This part closes a window, ringed by a flat seal of 130 x 182 mm, in the plastic cover of a motor controller and passes 75 W from the power module into outside air of up to 40 °C, driven by an 80 mm fan. From the middle of its flat inner face, M4 screws enter at (±32, ±81.5) and (±48, 0) for the cover, (±26.5, 0) for the module, (-36, -52), (-4, -52) and (28, -52) for a resistor and (-51, -18) for earth; M3 posts stand at (±48, ±68), and the fan's lead passes at (52, -25) to a coupling 39.5 mm out at (55.5, 16). The fan's shroud, open 141.5 x 187.5 mm, takes M4 screws at (±66, ±68), 85 mm of depth is free for heat sink, fan and shroud together, a shock pulls with 294 N, and 10,000 are needed yearly.

Fifteen fins at 8 mm pitch have flanks that add up to 1,009 mm; over 186 mm of length that is 0.19 m². In still air, at about 5 W/m²K, 75 W would heat them by some 79 K. With the fan I estimate 0.35 K/W, so 26 K, still to be tested.

Extruded 6063 gives fins, floor and side walls in one profile. It is sawn to length, faced flat for the module, anodised, drilled and tapped.

The floor is 7 mm thick, but 11 or 13 mm where screws enter. Their holes are 9.5 mm deep and would break through 7 mm, letting water in.

The side walls are 4.5 mm thick and widen to 8 mm heads, which leave 2 mm on each side of the shroud's M4 holes. The outermost fins stop at 32 mm instead of 45.5, which makes room for the fan's coupling. On average a cover screw takes 294 / 6 = 49 N, overhang not counted.

CAD program (build123d, mm):

```python
"""Heat sink."""

import math
from build123d import *

SINK_WIDTH, SINK_LENGTH, SINK_DEPTH = 140, 186, 46
FIN_PITCH, FIN_ROOT, FIN_TIP, SHORT_FIN = 8, 2.6, 1.6, 32
CHANNEL_FLOORS = [7, 11, 11, 13, 13, 7, 7, 13, 7, 7, 7, 13, 13, 11, 11, 7]  # thick where screws enter
SINK_SIDE, SINK_HEAD = 4.5, 8  # side wall, and its head for the shroud's screws
SINK_SCREWS = [(-32, 81.5), (32, 81.5), (-48, 0), (48, 0), (-32, -81.5), (32, -81.5)]
SINK_TAP_DEPTH = 9.5
SHROUD_TAP_DEPTH = 10.5
LEAD_AT = (52, -25)
LEAD_HOLE = 5
SHROUD_SCREW_PITCH = (132, 136)
MODULE_SCREW_PITCH = 53
POWER_POST_PITCH = (96, 136)
EARTH_POST_AT = (-51, -18)
RESISTOR_AT = (-4, -52)
RESISTOR_SCREW_PITCH = 32
QUADRANTS = [(1, 1), (-1, 1), (-1, -1), (1, -1)]


def corners(pitch, middle=(0, 0)):
    """The four places of a rectangular pattern."""
    return [(middle[0] + sx * pitch[0] / 2, middle[1] + sy * pitch[1] / 2) for sx, sy in QUADRANTS]


def rounded(points, grow=0.0):
    """A face through corners (x, y, radius), listed anticlockwise, and grown all round."""
    bends = []
    for before, (x, y, radius), after in zip(points[-1:] + points[:-1], points, points[1:] + points[:1]):
        come, go = Vector(x - before[0], y - before[1]).normalized(), Vector(after[0] - x, after[1] - y).normalized()
        corner = Vector(x, y) + Vector(come.Y + go.Y, -come.X - go.X) * (grow / (1 + come.dot(go)))
        turn = math.atan2(come.cross(go).Z, come.dot(go))
        radius = radius and radius + (grow if turn > 0 else -grow)
        reach, inset = radius * math.tan(abs(turn) / 2), radius / math.cos(turn / 2) - radius
        bends.append((corner - come * reach, corner + (go - come).normalized() * inset, corner + go * reach))
    edges = []
    for bend, following in zip(bends, bends[1:] + bends[:1]):
        if bend[0] != bend[2]:
            edges.append(Edge.make_three_point_arc(*bend))
        edges.append(Edge.make_line(bend[2], following[0]))
    return Face(Wire(edges))


MODULE_SCREWS = [(side * MODULE_SCREW_PITCH / 2, 0) for side in (-1, 1)]
RESISTOR_SCREWS = [(RESISTOR_AT[0] + side * RESISTOR_SCREW_PITCH, RESISTOR_AT[1]) for side in (-1, 1, 0)]
SINK_TAPS = {4: SINK_SCREWS + MODULE_SCREWS + RESISTOR_SCREWS + [EARTH_POST_AT], 3: corners(POWER_POST_PITCH)}


def sink_section(face=0.0):
    """The corners of the extrusion, with its flat face at that level."""
    half, count = SINK_WIDTH / 2, len(CHANNEL_FLOORS) - 1
    side = [(half, face, abs(face)), (half, SINK_DEPTH, 0.5), (half - SINK_HEAD, SINK_DEPTH, 0.5), (half - SINK_HEAD, SINK_DEPTH - 11, 2), (half - SINK_SIDE, SINK_DEPTH - 15, 2), (half - SINK_SIDE, CHANNEL_FLOORS[0], 1)]
    fins = []
    for k in reversed(range(count)):
        x, tip = (k - count // 2) * FIN_PITCH, SHORT_FIN if k in (0, count - 1) else SINK_DEPTH - 0.5
        fins += [(x + FIN_ROOT / 2, CHANNEL_FLOORS[k + 1], 1), (x + FIN_TIP / 2, tip, 0.6), (x - FIN_TIP / 2, tip, 0.6), (x - FIN_ROOT / 2, CHANNEL_FLOORS[k], 1)]
    return side + fins + [(-x, z, r) for x, z, r in reversed(side)]


with BuildPart() as sink:
    extrude(Plane.XZ * rounded(sink_section()), SINK_LENGTH / 2, both=True)
    with Locations(*[(x, y, SINK_DEPTH) for x, y in corners(SHROUD_SCREW_PITCH)]):
        Hole(2, SHROUD_TAP_DEPTH)  # M4
    for size, places in SINK_TAPS.items():
        with Locations(*places):
            Hole(size / 2, SINK_TAP_DEPTH)
    with Locations(LEAD_AT):
        Hole(LEAD_HOLE / 2, max(CHANNEL_FLOORS))

result = sink.part
```
